A scanning lidar looks out of the front of a patrol robot and needs a roof against rain and low sun, without losing its view to the front and both sides, 180° in all. The lidar is 76 mm across at its base and 39 mm high. Heights are from its base, other distances from its axis. The sheet-metal wall behind it leans back by 35° and crosses the base's level 15 mm ahead of the axis. The lidar stands in an opening in this wall, 97 mm wide, whose top edge is 45 mm up. In the wall are two 2.3 mm pilot holes for 2.9 mm tapping screws, 62 mm either side and 68 mm up. The part bears only its own weight, wind and a careless hand. It must stand sun and −10 to +40 °C. Make 100 a year.

At 100 a year, a hollow shape that must fit a leaning wall suits sintered PA12: there is no mould to pay for and no draft to respect. Paint protects it from the sun.

The roof is 3 mm thick and 176 mm wide, and reaches 44 mm ahead of the axis, so it covers all of the lidar that stands out of the wall. Its top is 50 mm up. A short skirt hangs from its edge and stiffens it. In front and at the sides the skirt is cut off at 40 mm, 1 mm over the lidar. The cut runs on to 7 mm behind the axis, so the roof leaves slightly more than the half circle.

The screws are higher than the roof, so two horns, 22 mm wide, run up the wall to them. Each is a 3 mm tab with a rib along both edges. The ribs run down onto the roof and carry a hand's push into the screws. The holes are 3.4 mm.

The model, in CadQuery:

```python
"""Visor. A brow over the lidar, with two horns that are screwed to the leaning wall, which is the front slope of the robot's turret.

The origin is the robot's: the lidar's base is centred at (0, LIDAR_Y, PEDESTAL_TOP), z is up and -y is the front.
"""

import cadquery as cq

SIDES = (-1, 1)
CLEAR = {3: 3.4, 4: 4.5, 5: 5.5, 6: 6.6}
PLATE = 3
SHOULDER_Z = 543
ROOF_Z = 650
TURRET_PLAN = [(90, -245), (170, -205), (170, 157), (80, 211)]
ROOF_PLAN = [(72, -170), (132, -140), (132, 100), (62, 142)]
PEDESTAL_TOP = 560
LIDAR_Y = -218
VISOR_HALF, VISOR_FRONT, VISOR_Z, VISOR_SCREW = 90, -262, (584, 610), (62, 628)
LIDAR_H, VISOR_NOTCH = 39, 7  # the notch ends so far behind the lidar's axis


def both_halves(half):
    """A symmetric outline from its +x half."""
    return [*half, *[(-x, y) for x, y in reversed(half)]]


def turret_slope(offset, z):
    """A plane on the turret's front slope, so far off its middle."""
    foot, top = (min(y for _, y in plan) for plan in (TURRET_PLAN, ROOF_PLAN))
    rise, along = cq.Vector(0, top - foot, ROOF_Z - SHOULDER_Z), cq.Vector(1, 0, 0)
    origin = (offset, foot + rise.y * (z - SHOULDER_Z) / rise.z, z)
    return cq.Plane(origin, along, along.cross(rise))


VISOR_SEATS = [turret_slope(s * VISOR_SCREW[0], VISOR_SCREW[1]) for s in SIDES]

low, top = VISOR_Z


def brow(inset, height):
    """The brow's plan, drawn in by an inset, as a solid with rounded front corners."""
    plan = both_halves([(VISOR_HALF - 22 - inset, VISOR_FRONT + inset), (VISOR_HALF - inset, VISOR_FRONT + 26), (VISOR_HALF - 12 - inset, -190)])
    return (
        cq.Workplane("XY", origin=(0, 0, low))
        .polyline(plan)
        .close()
        .extrude(height)
        .edges("|Z")
        .edges("not >Y")
        .fillet(20)
    )


behind_slope = cq.Workplane(turret_slope(0, top)).rect(400, 400).extrude(-100)
visor = brow(0, top - low).cut(brow(PLATE, top - low - PLATE)).cut(behind_slope)

horn = (
    cq.Sketch()
    .polygon([(-11, -29), (11, -29), (11, 10), (-11, 10), (-11, -29)])
    .vertices(">Y")
    .fillet(4)
    .reset()
    .circle(CLEAR[3] / 2, mode="s")
)
for seat in VISOR_SEATS:
    visor = visor.union(cq.Workplane(seat).placeSketch(horn).extrude(PLATE))
    for x in (-11, 8):
        side = cq.Plane(seat.toWorldCoords((x, 0, 0)), seat.yDir, seat.xDir)
        rib = cq.Workplane(side).polyline([(-29, 0), (6, 0), (6, 12), (-48, 14)]).close().extrude(PLATE)
        visor = visor.union(rib)

# the scan passes to the front and both sides
notch = (
    cq.Workplane("XY", origin=(-VISOR_HALF, VISOR_FRONT, low))
    .box(2 * VISOR_HALF, LIDAR_Y + VISOR_NOTCH - VISOR_FRONT, PEDESTAL_TOP + LIDAR_H + 1 - low, centered=False)
)
result = visor.cut(notch)
```
